Background: the top of a robot's base is covered in sections round the posts of a column. This section closes the left side and hides the top of the drive wheel's housing. It comes off for wheel repairs while the column stays up.

All positions from the base's middle, x to the left, y to the rear:

- Two posts, 24 mm in diameter, at (110, -100) and (110, 130).
- A bundle of three cables within 12 mm, rising at (120, 154); it stays connected.
- Spacers with M4 threads at (142, ±146), and a third support at (194, 0). All tops are level, 40 mm below the column.
- The next cover ends at x = 97.
- The shell round it has a crowned edge, at x = 205 in the middle, with rounded corners.
- Seen by the public; black; indoors.
- One per robot, 100 robots a year.

With posts and cables in place, the only way out is sideways through the gap. So every cut-out opens towards the inner edge. The two post notches are 26 mm wide, 1 mm clear of the post all round, and the cable notch is 28 mm wide and runs into the rear one. The cover lifts over the shell's edge and slides off to the left with nothing unplugged.

It is flat black ABS, 3 mm thick and cut on a router, with no mould and no finishing but deburred edges. A laser would melt the edges, and ABS gives off hydrogen cyanide when it burns. The outline follows the shell with a gap of 1 mm, and the inner edge leaves 1 mm to the next cover.

Two M4 screws near front and rear hold it. The third support takes no screw: the sheet only lies on it, which keeps the long outer edge level when someone presses there.

The part in build123d (millimetres):

```python
"""Left cover."""

import math
from build123d import *

WALL = 3  # all outer shells
SEAM = 1
BASE_HALF_W = 224
BASE_HALF_D = 215  # the rear half mirrors the front
BASE_CORNER_R, BASE_CROWN_R = 120, 1000
BEVEL_Z = 217
BASE_TOP = 232
FOOT_Z = 284
PLATE_T = 3
DECK_Z = 191
DECK_TOP = DECK_Z + PLATE_T
POST_X = 110
POST_YS = (-100, 130)
POST_D = 24
LIDAR_Y = -145
LIDAR_D = 76
TRUNK_X = 120
TRUNK_Y = 154
TRUNK_D = 22  # room kept for the cable bundle
COVER_Z, COVER_SPLIT_X = BASE_TOP - WALL, POST_X - POST_D / 2 - 1
CLEARANCE = {3: 3.4, 4: 4.5, 5: 5.5, 6: 6.6, 8: 9}
SIDES = (1, -1)  # left, right
HANGING = (Align.CENTER, Align.CENTER, Align.MAX)


def sin(degrees):
    return math.sin(math.radians(degrees))


def sunk(places, depth):
    return [at * Pos(0, 0, -depth) for at in places]


def drill(places, d, depth):
    """Holes into the piece that is being built, along -z of each place."""
    with Locations(*places):
        Cylinder(d / 2, depth, align=HANGING, mode=Mode.SUBTRACT)


def block(x0, x1, y0, y1, z0, z1, mode=Mode.ADD):
    with Locations(((x0 + x1) / 2, (y0 + y1) / 2, (z0 + z1) / 2)):
        Box(abs(x1 - x0), abs(y1 - y0), abs(z1 - z0), mode=mode)


def pad(plane, sketch, start, end, mode=Mode.ADD):
    """Extrudes a sketch that lies on plane, from start to end along the plane's normal."""
    extrude(plane.offset(start) * sketch, end - start, dir=plane.z_dir, mode=mode)


def oblong(length, width, angle=0):
    with BuildSketch() as shape:
        SlotOverall(length, width, rotation=angle)
    return shape.sketch


def rounded(width, height, radius, x=0, y=0):
    with BuildSketch() as shape, Locations((x, y)):
        RectangleRounded(width, height, radius)
    return shape.sketch


def corner_centre():
    """Centre of the base's corner radius, which touches both crowned sides."""
    side, end = Vector(BASE_HALF_W - BASE_CROWN_R, 0), Vector(0, BASE_HALF_D - BASE_CROWN_R)
    chord = end - side
    rise = math.sqrt((BASE_CROWN_R - BASE_CORNER_R) ** 2 - chord.length**2 / 4)
    return (side + end) / 2 + Vector(-chord.Y, chord.X).normalized() * rise


CORNER = corner_centre()


def base_plan(inset):
    side, end = Vector(BASE_HALF_W - BASE_CROWN_R, 0), Vector(0, BASE_HALF_D - BASE_CROWN_R)
    p, q = (centre + (CORNER - centre).normalized() * (BASE_CROWN_R - inset) for centre in (side, end))
    ends = [(p.X, -p.Y), (p.X, p.Y), (q.X, q.Y), (-q.X, q.Y), (-p.X, p.Y), (-p.X, -p.Y), (-q.X, -q.Y), (q.X, -q.Y)]
    with BuildSketch() as plan:
        with BuildLine():
            for k in range(8):
                RadiusArc(ends[k - 1], ends[k], inset - (BASE_CROWN_R if k % 2 else BASE_CORNER_R))
        make_face()
    return plan.sketch


SPACERS = [Pos(s * x, y, DECK_TOP) for s in SIDES for x, y in ((142, -146), (142, 146), (75, -172), (62, -128), (85, 172))]


def top_cover(x0, x1, y0, y1):
    """Starts the piece that is being built as one of the base's four top covers; each slides out through the gap with the column in place."""
    pad(Plane.XY, base_plan(BASE_TOP - BEVEL_Z + WALL / sin(45) + SEAM), COVER_Z, BASE_TOP)
    block(x0, x1, y0, y1, 0, FOOT_Z, Mode.INTERSECT)
    drill([Pos(0, LIDAR_Y, BASE_TOP)], LIDAR_D + 3, WALL)
    drill(sunk(SPACERS, DECK_TOP - BASE_TOP), CLEARANCE[4], WALL)


s = 1
trunk = True

gap = POST_D + 2
notches = [oblong(2 * gap, gap).moved(Pos(s * (POST_X - gap / 2), y)) for y in POST_YS]
if trunk:
    notches.append(rounded(3 * TRUNK_D, TRUNK_D + 6, 8, TRUNK_X - TRUNK_D, TRUNK_Y - 3))
with BuildPart() as cover:
    top_cover(s * (COVER_SPLIT_X + SEAM), s * BASE_HALF_W, -BASE_HALF_D, BASE_HALF_D)
    for cut_out in notches:
        pad(Plane.XY, cut_out, COVER_Z, BASE_TOP, Mode.SUBTRACT)

result = cover.part
```
